A screw inside a robot thumb bends it by pushing a crosshead against two pins beside the screw. Design the crosshead. Datum: the screw's axis (z, toward the motor) at the pins' height; x along the pins.
- Screw 3 mm. Its bronze nut is 4 mm long and 5.03 mm across, ending in a 4.8 mm pilot 0.6 mm long.
- The pins carry shoes 3.4 mm along z, 4 mm along y and 1.3 mm thick, outer faces at x = ±3.35. They drift 0.43 mm either way along y.
- The pins' fork is 6.8 mm inside; its 4.4 mm bosses reach x = ±6.1.
- The thumb's walls stand from x = ±6.55 to ±8.2, with guide slots from y = -3.32 to -0.78.
- Force 240 N: toward -z to close, reversed to open.
- No side force may reach the screw.
- Greased; 1,000 yearly.

Little metal fits between screw and fork, so I use 42CrMo4, milled, with the shoe grooves broached. The body is 6.6 mm square, 0.1 mm clear of the fork at each side.

The grooves are 3.44 mm wide and 1.3 mm deep, open along y so the shoes can drift. Each takes 120 N on about 3.6 x 1.25 mm, some 27 MPa. They leave 0.4 mm of wall to the 3.2 mm screw clearance, the thinnest place.

The nut's seat therefore lies beyond the grooves, from z = 2.3 to 6.3. Closing pushes the nut onto a shoulder; opening pulls through the 0.03 mm press fit. The last 0.5 mm stays at drill size, 4.85 mm, for the nut's pilot.

Skids 2.5 mm thick and 6.8 mm long reach into the wall slots. They take the tilt from the drifting shoes, 240 N x 0.43 mm, off the screw. Gaps between body and skids let the bosses pass.

The model, in build123d:

```python
"""Yoke. A crosshead: its grooves push the shoes, and its skids run in the thumb body's slots and keep side force off the screw."""

from build123d import *

CUT = Mode.SUBTRACT
LEAD_IN = 0.3
YOKE_HALF = 3.3
SHOE_W = 3.4
SHOE_T = 1.3
SKID_T = 2.5
SKID_X = (6.3, 8)
SLIDE_PLAY = 0.04


def level(z=0):
    return Plane.XY.offset(z)


def side(x=0):
    """Sketch in (y, z); extrudes toward +X."""
    return Plane.YZ.offset(x)


def front(y=0):
    """Sketch in (x, z); extrudes toward -Y."""
    return Plane.XZ.offset(-y)


def outline(plane, *corners):
    """A polygon; a third number rounds that corner."""
    if sum(a[0] * b[1] - a[1] * b[0] for a, b in zip(corners, corners[1:] + corners[:1])) < 0:
        corners = corners[::-1]
    with BuildSketch(plane) as sketch:
        Polygon(*[c[:2] for c in corners], align=None)
        for u, v, r in (c for c in corners if len(c) == 3):
            fillet(sketch.vertices().sort_by_distance((u, v, 0))[0], r)
    return sketch.sketch


def block(plane, u0, u1, v0, v1, r=0):
    return outline(plane, *[(u, v, r) if r else (u, v) for u, v in ((u0, v0), (u1, v0), (u1, v1), (u0, v1))])


def discs(plane, d, *centres):
    with BuildSketch(plane) as sketch:
        with Locations(*centres or [(0, 0)]):
            Circle(d / 2)
    return sketch.sketch


def lead_in(plane, d, inward, at=(0, 0), width=LEAD_IN):
    """Chamfers the mouth of a bore in the part that is being built."""
    extrude(discs(plane, d + 2 * width, at), inward * width, taper=45, mode=CUT)


NUT_D, NUT_Z, NUT_L, YOKE_END, SKID_END, SCREW_BORE = 5, 2.3, 4, -3.2, -0.5, 3.2
NUT_DRILL = 4.85
NUT_RUN_OUT = 0.5

top = NUT_Z + NUT_L
with BuildPart() as yoke:
    extrude(block(front(-YOKE_HALF), -YOKE_HALF, YOKE_HALF, YOKE_END, top), -2 * YOKE_HALF)
    extrude(block(front(-YOKE_HALF), -SKID_X[1], SKID_X[1], SKID_END, top, 0.5), -SKID_T)
    for way in (1, -1):
        extrude(block(front(), way * YOKE_HALF, way * SKID_X[0], YOKE_END, 3.9, 1.02), 4, mode=CUT)
        extrude(block(side(way * YOKE_HALF), -4, 4, -(SHOE_W + SLIDE_PLAY) / 2, (SHOE_W + SLIDE_PLAY) / 2), -way * SHOE_T, mode=CUT)
    extrude(discs(level(top), NUT_DRILL), -NUT_L, mode=CUT)
    extrude(discs(level(top), NUT_D), NUT_RUN_OUT - NUT_L, mode=CUT)
    lead_in(level(top), NUT_D, -1)
    Hole(SCREW_BORE / 2)

result = yoke.part
```
